- The axle of a small latch arm in a plastic housing.
- Datum: the outer face of the housing's outer cheek.
- Housing: two acetal cheeks, each 3.5 mm thick, 9 mm apart and 16 mm over all, reamed in line to 3.9 mm. The outer mouth is chamfered to 4.7 mm.
- Arm: 8.5 mm wide, bored 4.2 mm, turning 9 degrees at each use.
- Load: up to 450 N across the pin, when a thumb pushes the arm hard against its stop.
- Fitted from the outer side only, and must not work out.
- Buffer with chloride traces and detergent; rinsed and air-dried.
- 8,000 a year.

With 450 N spread over the arm and carried by the two cheeks, the bending moment is 225 x (6.25 - 2.1) = 930 N mm. On a 4 mm shank that is 148 MPa, below the 205 MPa at which even soft 316 stainless yields, and 316 stands the salty buffer.

At 8,000 a year a plain headed pin is best upset from wire in one blow, with hardly any waste. The shank is 16 mm long, so it ends flush with the inner cheek.

The 4 mm shank is 0.1 mm larger than the seats, so it presses into both cheeks, while the arm keeps 0.2 mm of play. A knurl over the first 3 mm under the head, drawn plain, adds grip in the outer cheek. The 6.5 mm head, 1.5 mm thick, stops the pin at the right depth. A chamfer at the tip leads it into the reamed seats.

The model, in OpenSCAD:

```openscad
// Pivot pin.

$fn = 96;

PIVOT_D = 4;
PIVOT_L = 16;
PIVOT_HEAD_D = 6.5;
PIVOT_HEAD = 1.5;
PIVOT_CHAMFER = 0.4;

// From the tip, at z = 0, to the head, which stops it on the outer face of the outer cheek, the datum, at z = PIVOT_L. The shank is knurled under the head; the knurl is drawn plain.
module pivot_profile() {
    head = PIVOT_L + PIVOT_HEAD;
    polygon([
        [0, 0],
        [PIVOT_D / 2 - PIVOT_CHAMFER, 0],
        [PIVOT_D / 2, 2 * PIVOT_CHAMFER],
        [PIVOT_D / 2, PIVOT_L],
        [PIVOT_HEAD_D / 2, PIVOT_L],
        [PIVOT_HEAD_D / 2, head - 0.4],
        [PIVOT_HEAD_D / 2 - 0.4, head],
        [0, head]
    ]);
}

rotate_extrude() pivot_profile();
```
